A lift motor hangs ahead of and below a drone's wing root. This arm carries it. x is forward from the tail, y left of centre, z above ground.

At the wing, four M4 screws go up into inserts at x 882 and 904, y 362 and 380. The skin's underside there is near z 318 and rises to the nose at about x 947. The motor's cable enters the wing through a 19 mm hole at x 924, y 366, and carries a plug of 16 × 8.2 mm that can't be taken off.

The motor's tray is a round-ended block, 102 × 37 × 17 mm. Its base has the motor's axis at x 1,044, y 365, z 252, tilted 5° outward. The tray reaches 26.5 mm ahead of the axis and 75.5 mm behind. M3 screws enter both its sides 3 mm ahead of the axis and 57 mm behind, 11.5 mm above the base.

Thrust is 61 N upward and torque 1.5 N m. 30 a year.

The thrust acts 151 mm ahead of the middle of the root screws, so the arm carries 61 × 0.151 = 9.2 N m there. It also has to fit a curved wing at one end, hold a tilted tray at the other and pass a cable between them. That is a hollow piece of sintered PA12, with walls of 1.8 mm.

The foot is 42 mm wide with a pocket for the tray, 0.1 mm larger all round. The side screws sit in shallow spot faces. The body then sweeps back and up to the wing, and a collar of 23 mm radius blends it into the nose.

The root is closed, 2.8 mm thick, and follows the skin with a gap of 0.2 mm. The screw heads seat 5 mm below the skin, and 9.6 mm ways from below let washer and driver reach them. The cable hole is 18 mm: the plug measures 18 mm across its corners, which are rounded, so the arm slips over it.

The part in build123d (millimetres):

```python
"""Left front pylon."""

import math
from bisect import bisect
from functools import cache
from build123d import *

WING_ROWS = [
    (0, 1383, 374, -2, 279, 255, 255, 375, 160, 165, 225, 270, 190),
    (100, 1332, 371, -1, 280, 230, 255, 365, 95, 145, 205, 245, 140),
    (200, 1210, 366, 8, 281, 185, 245, 310, 25, 120, 180, 195, 85),
    (300, 1058, 357, 60, 283, 140, 215, 210, 25, 105, 155, 145, 55),
    (402, 900, 344, 143, 289, 112, 195, 135, 65, 98, 125, 100, 50),
    (500, 790, 334, 162, 293, 100, 148, 110, 65, 86, 92, 72, 46),
    (600, 721, 329, 160, 295, 92, 120, 92, 60, 76, 72, 56, 42),
    (700, 660, 326, 147, 296, 84, 104, 80, 55, 68, 62, 50, 40),
    (800, 599, 323, 123, 297, 76, 93, 72, 50, 62, 56, 46, 38),
    (1057, 444, 314, 46, 302, 60, 72, 57, 42, 50, 48, 42, 38),
    (1320, 286, 303, -34, 311, 46, 54, 44, 33, 42, 46, 42, 40),
    (1580, 129, 292, -113, 320, 32, 32, 28, 22, 36, 46, 46, 44),
]
ROOT_Y = 402  # the wings part from the body here
WALL = 1.0
SEAM = 0.2
EDGE_HALF = WALL + 0.1
CHORD_STEPS = 20
M3_CLEAR, M4_CLEAR = 3.4, 4.5
WASHERS = {3: (7, 0.5), 4: (9, 0.8)}  # ISO 7089: outside, thickness
WEB = 2
FIT = 0.1
ROOT_RIB_Y = ROOT_Y - SEAM - WEB / 2
BAY_Y = ROOT_RIB_Y - WEB / 2 - FIT
PAD_T = 3
BOSS_D = 11
BOSS_H = 11
SEAT_DROP = 5
WIRE_HOLES = {"rear": 19, "outer": 19, "front": 19, "fin": 16}  # a pylon goes on and comes off over its drive's XT60 plug
WASHER_WAY = WASHERS[4][0] + 0.6
LIFT = {"rear": (103, 371, 191, 0, -4, 0), "outer": (573, 909, 252, 4, 0, 180), "front": (1044, 365, 252, 5, 0, 180)}  # motor base x, y, z, cant outward, lean forward, heading
REAR_PYLON = [(0, -33, 118, 21, 21), (18, -34, 119, 21, 21), (34, -27, 122, 16, 20), (52, -12, 128, 10, 18), (72, 6, 150, 7, 18), (88, 17, 178, 7, 19), (104, 28, 202, 8, 20)]
ARM_PYLON = [(0, -30, 78, 21, 21), (17, -29, 79, 21, 21), (30, -21, 92, 20, 20), (44, 0, 118, 19, 19), (58, 24, 156, 19, 18), (74, 54, 192, 18, 18), (88, 82, 204, 17, 17), (104, 122, 210, 14, 14)]
OUTER_PYLON_ROWS = 6
COLLAR_X, COLLAR_Z, COLLAR_R = 912, 341, 23
PYLON_WALL = 1.8
ROOTS = {
    "rear": (371, (197, 239), 9, (218, 371), (184, 285, 342, BAY_Y)),
    "outer": (912, (458, 476), 9, (496, 910), (446, 520, 894, 935 - FIT)),
    "front": (371, (882, 904), 9, (924, 366), (835, 915, 345, BAY_Y)),
    "fin": (0, (150, 205), 21, (180, 0), (40, 224 - FIT, -31, 31)),
    "leg": (0, (1190, 1226), 17, None, (1171 + FIT, 1250, -28, 28)),
}
MOUNT_W = 37
MOUNT_H = 17
MOUNTS = {"rear": (-8, 76, (-6, 18, 73)), "arm": (-8, 57, (-3, 57))}  # centres of the round ends, side screws
SIDE_SCREW_Z, PYLON_FOOT_W = 11.5, 42


@cache
def _row_bends():
    """Second derivatives of the fair curves that run through the rows, level at the centre line."""
    ys = [row[0] for row in WING_ROWS]
    columns = []
    for values in list(zip(*WING_ROWS))[1:]:
        bends = [0.0] * len(ys)
        for _ in range(40):
            bends[0] = 3 * (values[1] - values[0]) / ys[1] ** 2 - bends[1] / 2
            for k in range(1, len(ys) - 1):
                a, b = ys[k] - ys[k - 1], ys[k + 1] - ys[k]
                kink = (values[k + 1] - values[k]) / b - (values[k] - values[k - 1]) / a
                bends[k] = (6 * kink - a * bends[k - 1] - b * bends[k + 1]) / (2 * (a + b))
        columns.append((values, bends))
    return ys, columns


@cache
def station(y):
    """The wing's row at any y."""
    ys, columns = _row_bends()
    k = min(bisect(ys, abs(y)), len(ys) - 1) - 1
    h = ys[k + 1] - ys[k]
    t = (abs(y) - ys[k]) / h
    return [(1 - t) * v[k] + t * v[k + 1] - t * (1 - t) * h * h / 6 * ((2 - t) * m[k] + (1 + t) * m[k + 1]) for v, m in columns]


def _outer(u, y, side):
    le_x, le_z, te_x, te_z, *full = station(y)
    s = u * u
    weight = sum(w * math.comb(3, k) * s**k * (1 - s) ** (3 - k) for k, w in enumerate(full[:4] if side > 0 else full[4:]))
    return Vector(le_x + (te_x - le_x) * s, y, le_z + (te_z - le_z) * s + side * (u * (1 - s) * weight + EDGE_HALF * s))


def skin_point(u, y, side, depth=0.0):
    """A point of the upper (side 1) or lower (-1) skin, depth below its face; u runs from 0 at the leading edge to 1 at the trailing edge."""
    point = _outer(u, y, side)
    if not depth:
        return point
    normal = (_outer(u, y + 0.5, side) - _outer(u, y - 0.5, side)).cross(_outer(u + 0.001, y, side) - _outer(u - 0.001, y, side)).normalized() * side
    return point - Vector(normal.X, 0, normal.Z) * (depth / (1 - normal.Y**2))


def skin_u(x, y, side=1, depth=0.0):
    le_x, _, te_x = station(y)[:3]
    aim = x
    for _ in range(8 if depth else 1):
        u = math.sqrt(max((le_x - aim) / (le_x - te_x), 0))
        aim += x - skin_point(u, y, side, depth).X
    return u


def skin_z(x, y, side=1, depth=0.0):
    return skin_point(skin_u(x, y, side, depth), y, side, depth).Z


def skin_edge(y, side, depth, u0=0.0, u1=1.0):
    points = [skin_point(u0 + (u1 - u0) * k / CHORD_STEPS, y, side, depth) for k in range(CHORD_STEPS + 1)]
    return Edge.make_spline(points, parameters=list(range(CHORD_STEPS + 1)))


def spaced(a, b, steps):
    return [a + (b - a) * k / steps for k in range(steps + 1)]


def lines(*points):
    return [Edge.make_line(p, q) for p, q in zip(points, points[1:])]


def between(a, b):
    """The outline that two curves enclose."""
    return Wire([a, Edge.make_line(a @ 1, b @ 1), b, *([Edge.make_line(b @ 0, a @ 0)] if (a @ 0 - b @ 0).length > 1e-5 else [])])


def wing_solid(depth, y0, y1, u1=1.0):
    """All that lies deeper than depth under the skin."""
    return Solid.make_loft([between(skin_edge(y, 1, depth, 0, u1), skin_edge(y, -1, depth, 0, u1)) for y in spaced(y0, y1, 8)])


def flip(v):
    return Vector(Vector(v).X, -Vector(v).Y, Vector(v).Z)


def largest(part):
    return part.solids().sort_by(SortBy.VOLUME)[-1]


def post(x, y, z0, z1, d):
    return Solid.make_cylinder(d / 2, z1 - z0, Plane((x, y, z0)))


def even(rows, steps):
    """Rows at even steps of their first size, on curves that never overshoot."""
    rates = [[(v - u) / (b[0] - a[0]) for u, v in zip(a, b)] for a, b in zip(rows, rows[1:])]
    slopes = [rates[0], *([2 * p * q / (p + q) if p * q > 0 else 0 for p, q in zip(a, b)] for a, b in zip(rates, rates[1:])), rates[-1]]
    out = []
    for at in spaced(rows[0][0], rows[-1][0], steps):
        k = min(bisect([r[0] for r in rows], at), len(rows) - 1) - 1
        h = rows[k + 1][0] - rows[k][0]
        t = (at - rows[k][0]) / h
        out.append([(1 + 2 * t) * (1 - t) ** 2 * a + t * (1 - t) ** 2 * h * p + t * t * (3 - 2 * t) * b + t * t * (t - 1) * h * q for a, b, p, q in zip(rows[k], rows[k + 1], slopes[k], slopes[k + 1])])
    return out


def drop(z, x0, x1, r0, r1):
    """A level outline of two round ends and their tangents."""
    a, b = x0 + r0, x1 - r1
    c = (r0 - r1) / (b - a)
    s = math.sqrt(1 - c * c)
    p, q = Vector(a + r0 * c, r0 * s, z), Vector(b + r1 * c, r1 * s, z)
    return Wire([Edge.make_three_point_arc(p, (x0, 0, z), flip(p)), *lines(flip(p), flip(q)), Edge.make_three_point_arc(flip(q), (x1, 0, z), q), *lines(q, p)])


UP = (Align.CENTER, Align.CENTER, Align.MIN)


def lift_place(kind):
    x, y, z, cant, lean, heading = LIFT[kind]
    return Pos(x, y, z) * Rot(-cant, lean, 0) * Rot(0, 0, heading)


def root_screws(kind):
    """Where the four screws of a bolted root pass the lower skin."""
    y, xs, half = ROOTS[kind][:3]
    return [(x, y + dy, skin_z(x, y + dy, -1)) for x in xs for dy in (-half, half)]


def root_posts(kind, z0, z1, d):
    return [post(x, y, z + z0, z + z1, d) for x, y, z in root_screws(kind)]


def bolted(kind, outside, room=None, roof=PAD_T):
    """Fits a pylon, fin or shoe to the lower skin: a closed root, four screw bosses, and ways for the driver and the wires."""
    y, _, _, wire, _ = ROOTS[kind]
    with BuildPart() as part:
        add(outside)
        if room:
            add(largest(room - wing_solid(-roof, y - 44, y + 44)), mode=Mode.SUBTRACT)
        add(root_posts(kind, -SEAT_DROP, SEAT_DROP, BOSS_D))
        add(wing_solid(-SEAM, y - 48, y + 48), mode=Mode.SUBTRACT)
        add(root_posts(kind, -110, -SEAT_DROP, WASHER_WAY), mode=Mode.SUBTRACT)
        add(root_posts(kind, -SEAT_DROP - 1, BOSS_H, M4_CLEAR), mode=Mode.SUBTRACT)
        if wire:
            z = skin_z(*wire, -1)
            add(post(*wire, z - 14, z + 12, WIRE_HOLES[kind] - 1), mode=Mode.SUBTRACT)
    return largest(part.part)


def mount_outline(kind, grow=0.0):
    x0, x1, _ = MOUNTS[kind]
    with BuildSketch() as outline:
        with Locations(((x0 + x1) / 2, 0)):
            SlotCenterToCenter(x1 - x0, MOUNT_W + 2 * grow)
    return outline.sketch


def side_screws(kind):
    return [Pos(x, s * (PYLON_FOOT_W / 2 - 0.4), SIDE_SCREW_Z) * Rot(-90 * s, 0, 0) for s in (1, -1) for x in MOUNTS[kind][2]]


@cache
def pylon(kind):
    mount = "rear" if kind == "rear" else "arm"
    rows = even({"rear": REAR_PYLON, "front": ARM_PYLON, "outer": ARM_PYLON[:OUTER_PYLON_ROWS]}[kind], 14)
    inner = []
    for before, (z, x0, x1, r0, r1), after in zip(rows, rows[1:], rows[2:]):
        walls = [PYLON_WALL * math.hypot(1, (after[k] - before[k]) / (after[0] - before[0])) for k in (1, 2)]
        ledge = 1.7 * max(0, min(1, (2 * MOUNT_H - z) / MOUNT_H))  # the mount's shoulder
        inner.append(drop(z, x0 + walls[0] + ledge, x1 - walls[1] - ledge, r0 - PYLON_WALL - ledge, r1 - PYLON_WALL - ledge))
    place = lift_place(kind)
    with BuildPart() as outside:
        if kind == "front":  # the collar on the leading edge
            with Locations((COLLAR_X, ROOTS[kind][0], COLLAR_Z)):
                Cylinder(COLLAR_R, 120, rotation=(0, 90, 0), align=UP)
            add(wing_solid(-2, ROOTS[kind][0] - 40, ROOTS[kind][0] + 40, 0.6), mode=Mode.INTERSECT)
        add(Solid.make_loft([drop(*row) for row in rows]).moved(place))
        if kind == "rear":  # it ends inside the thin tail
            split(bisect_by=Plane.XY.offset(station(ROOTS[kind][0])[3] + 0.3), keep=Keep.BOTTOM)
    with BuildPart() as part:
        add(bolted(kind, outside.part, Solid.make_loft(inner).moved(place)))
        extrude(mount_outline(mount, FIT).moved(place), MOUNT_H, both=True, mode=Mode.SUBTRACT)
        with Locations(*[place * screw for screw in side_screws(mount)]):
            Cylinder(M3_CLEAR / 2, 8, mode=Mode.SUBTRACT)
            Cylinder(WASHERS[3][0] / 2 + 0.3, 3, align=UP, mode=Mode.SUBTRACT)  # spot faces
    return part.part


result = pylon('front')
```
